We need the rear half of a fibre plug's body. It closes the spring chamber, carries the cord's pull forward and holds a clip. Sizes in mm; x runs back from the shoulder that meets the housing, z up from the axis.

- Housing: 4.47 square, corners R0.4. Socket 3.6 square, corners R0.9, to x -6.0; top slit 0.6 wide; side windows x -3.5 to -2.5, 1.8 high.
- Sliding barrel: hexagon 2.8 across flats, to be stopped at x -5.9.
- Spring: 2.6 outside, rear end at x -2.1, up to 6.6 N.
- Metal insert: 2.8 across, 1.5 bore, front at x 4.1, with 2.4 grooves 1.0 wide starting 0.8 and 2.4 behind its front.
- Clip: pocket 4.57 square, slid on from behind to x 2.1 to 8.1; notches in its last 0.9, 1.2 high, centred at z -1.0.

The housing joint takes 50 N, the insert 44 N. UL 94 V-0; 800,000 a year.

The body is V-0 polyamide 6 moulded straight over the insert, so plastic fills the two grooves and no separate joint has to carry the 44 N.

In front, a 3.5 mm square spigot enters the socket with 0.1 mm of play, and its end is the barrel's stop. The 2.75 mm spring bore leaves thin walls, so behind the spring it narrows to a 1.65 mm passage, tapering to 1.5 mm: the spigot is then thick where it meets the shoulder and side pulls bend it.

Two ramped keys snap into the windows. They bear on about 1.23 mm², so 50 N gives 41 MPa, close to moist polyamide's 45 MPa; this joint needs a pull test. A 0.5 mm rib in the housing's slit sets the body upright.

For the clip, lugs joined by a bar under the body form the front stop at x 2.1. Ramped barbs, 0.8 mm long and standing 0.5 mm out, snap into its notches.

CAD program (CadQuery, mm):

```python
"""Rear body. Its origin is the shoulder that faces the housing."""

import cadquery as cq

NOSE = 4.47
NOSE_R = 0.4
CATCH_X = 8.6
FERRULE_OUT = 4.95
TIP_X = CATCH_X - 10.4
HALF, PLAY = NOSE / 2, 0.1  # PLAY: across each moulded fit, and past each snap
SHOULDER_X, SLOT_W = 12.3, 0.6
WINDOW_X, WINDOW_L, WINDOW_H, KEY_OUT = 8.8, 1.0, 1.8, 0.4
SOCKET_W, SOCKET_R = 3.6, 0.9  # takes the rear body's spigot
BARREL_X = TIP_X + FERRULE_OUT
STROKE = 1.2
FLANGE_L = 2.05
SPRING_FITTED = 5.0
SPRING_X = BARREL_X + FLANGE_L
SPIGOT_X, SPRING_END = SPRING_X + STROKE, SPRING_X + SPRING_FITTED  # behind the spring the spigot is thick-walled, for side pulls
REAR_END = 20.4
CLIP_L = 6.0
LUG_L, LUG_H, LUG_OUT = 1.8, 0.9, 0.5
BARB_L, BARB_H, BARB_OUT, BARB_Z = 0.8, 1.1, 0.5, -1.0
SPRING_BORE = 2.75
PASSAGE_D = 1.5
CLIP_X = REAR_END - CLIP_L
INSERT_X, INSERT_L, INSERT_D, INSERT_CHAMFER = 16.4, 9.0, 2.8, 0.15
GROOVE_D, GROOVE_W, KEY_GROOVES = 2.4, 1.0, (0.8, 2.4)
YARN_GROOVES = tuple(INSERT_L - GROOVE_W - x for x in reversed(KEY_GROOVES))


def rear_bore(start):
    """The spring's bore in the rear body, and the drafted passage from its seat on into the insert."""
    seat, insert = SPRING_END - SHOULDER_X, INSERT_X - SHOULDER_X
    outline = [(start, 0), (start, SPRING_BORE), (seat, SPRING_BORE), (seat, PASSAGE_D + 0.15),
               (insert, PASSAGE_D), (insert + 2, PASSAGE_D), (insert + 2, 0)]
    return (
        cq.Workplane("XY")
        .polyline([(x, d / 2) for x, d in outline])
        .close()
        .revolve(360, (0, 0, 0), (1, 0, 0))
    )


def make_insert():  # either way round: two grooves key one end in the rear body, and two take the yarn at the other; the straight knurl on its end lands is not drawn
    insert = cq.Workplane("YZ").circle(INSERT_D / 2).extrude(INSERT_L).edges("%CIRCLE").chamfer(INSERT_CHAMFER)
    for x in KEY_GROOVES + YARN_GROOVES:
        groove = cq.Workplane("YZ", origin=(x, 0, 0)).circle(GROOVE_D / 2 + 1).circle(GROOVE_D / 2).extrude(GROOVE_W)
        insert = insert.cut(groove)
    return insert


length, front, spigot_w = REAR_END - SHOULDER_X, SPIGOT_X - SHOULDER_X, SOCKET_W - PLAY
catch, reach = WINDOW_X + WINDOW_L - SHOULDER_X, SOCKET_W / 2 + KEY_OUT
key_foot, key_z, barb_x = catch - WINDOW_L + PLAY, (WINDOW_H - PLAY) / 2, length - BARB_L

# lower toward the housing's floor, where its walls give less
key_section = (
    cq.Workplane("YZ")
    .polyline([(0, -key_z), (reach - 0.15, -key_z), (reach, 0), (reach, key_z), (0, key_z)])
    .close()
    .extrude(front)
)
# keys that snap into the windows
keys = (
    cq.Workplane("XY")
    .polyline([(catch, reach), (catch - 0.2, reach), (key_foot, spigot_w / 2), (key_foot, 0), (catch, 0)])
    .close()
    .extrude(key_z, both=True)
    .intersect(key_section)
    .mirror("XZ", union=True)
)

# spigot, whose end is the barrel's rear stop, with a rib in the housing's slit
spigot = cq.Workplane("YZ").rect(spigot_w, spigot_w).extrude(front).edges("|X").fillet(SOCKET_R)
rib = cq.Workplane("YZ").center(0, (HALF - 0.2) / 2).rect(SLOT_W - PLAY, HALF - 0.2).extrude(front)

# lugs and the bar under them: the clip's front stop
lugs = (
    cq.Workplane("YZ", origin=(CLIP_X - SHOULDER_X, 0, 0))
    .polyline([(0, -HALF - LUG_OUT), (HALF, -HALF - LUG_OUT), (HALF + LUG_OUT, -HALF), (HALF + LUG_OUT, LUG_H / 2 - HALF),
               (HALF, LUG_H - HALF), (0, LUG_H - HALF)])
    .close()
    .extrude(-LUG_L)
    .mirror("XZ", union=True)
)

# barbs that keep the clip on
barbs = (
    cq.Workplane("XY", origin=(0, 0, BARB_Z))
    .polyline([(length, HALF), (barb_x + 0.1, HALF + BARB_OUT), (barb_x, HALF + BARB_OUT), (barb_x, 0), (length, 0)])
    .close()
    .extrude(BARB_H / 2, both=True)
    .mirror("XZ", union=True)
)

body = (
    cq.Workplane("YZ")
    .rect(NOSE, NOSE)
    .extrude(length)
    .edges("|X")
    .fillet(NOSE_R)
    .union(spigot)
    .union(rib)
    .union(keys)
    .union(lugs)
    .union(barbs)
    .cut(rear_bore(front))
    .cut(make_insert().translate((INSERT_X - SHOULDER_X, 0, 0)))
)

result = body
```
